A survey camera hangs under a drone on six rubber dampers. Three bars, each with two dampers, join them to the flat underside of the body.

Datum: middle of the bar's place on that underside; x along the bar, depths downward.

- M3 threads in the body at x = ±24 mm. Countersunk screws come from below.
- Dampers at x = ±10.5 mm. Each has a 10 mm neck, 3 mm long, that must be gripped. Above it is a 16 mm lip, 2 mm thick; below it, a 17.5 mm ball.
- In some positions a safety pin hangs through the damper. Its head, 12 mm across and 1.5 mm thick, lies on the lip. If the rubber tears, the bar must hold the head.
- Load at 4 g: 4 N a damper, or 12 N on a pin.
- Keep it shallow: every millimetre lowers the camera. 300 a year.

Depth is what this bar must save. The damper's neck takes 3 mm, its lip 2 mm and the safety pin's head 1.5 mm, which makes 6.5 mm. The bar is 7 mm thick, so 0.5 mm stays free under the body.

From above, each damper has a pocket 17 mm across and 4 mm deep. Below it a 3 mm web with a 10 mm hole grips the neck. The 12 mm pin head can't pass that hole, so the camera stays up if the rubber tears.

The loads are only a few newtons, so printed PA12 is enough, and it is kind to the rubber. In plan the bar is a rounded slot shape of 66 x 21 mm. That leaves 4 mm between the pockets and 2 mm beside them. The screws are countersunk in the lower face. The lower rim is chamfered 1.5 mm.

The model, in build123d:

```python
"""Damper bar."""

from build123d import *

CLEAR = {2: 2.2, 2.5: 2.7, 3: 3.2, 4: 4.2}
SINK_D = 6.3
BAR_W = 20
BAR_T = 7
BAR_SCREW = 24
DAMPER_OFFSET = 10.5
DAMPER_NECK = 10
DAMPER_WEB = 3
DAMPER_LIP = 16
TOP = (Align.CENTER, Align.CENTER, Align.MAX)


def level(z):
    return Plane.XY.offset(z)


def holes(plane, spots, d, depth):
    """Round holes that go down from a plane."""
    with Locations(plane), Locations(*spots):
        Cylinder(d / 2, depth, align=TOP, mode=Mode.SUBTRACT)


def sunk(plane, spots, depth):
    """Countersunk holes for M3."""
    holes(plane, spots, CLEAR[3], depth)
    with Locations(plane), Locations(*spots):
        Cone(0, SINK_D / 2, SINK_D / 2, align=TOP, mode=Mode.SUBTRACT)


def under(z):
    """The underside at z, as a plane to drill from: y is mirrored on it."""
    return Plane((0, 0, z), (1, 0, 0), (0, 0, -1))


spots = [(DAMPER_OFFSET, 0), (-DAMPER_OFFSET, 0)]
with BuildPart() as part:
    with BuildSketch():
        SlotCenterToCenter(2 * BAR_SCREW - 3, BAR_W + 1)
    extrude(amount=-BAR_T)
    chamfer(part.edges().group_by(Axis.Z)[0], 1.5)
    holes(level(0), spots, DAMPER_LIP + 1, BAR_T - DAMPER_WEB)
    holes(level(0), spots, DAMPER_NECK, BAR_T)
    sunk(under(-BAR_T), [(BAR_SCREW, 0), (-BAR_SCREW, 0)], BAR_T)

result = part.part
```
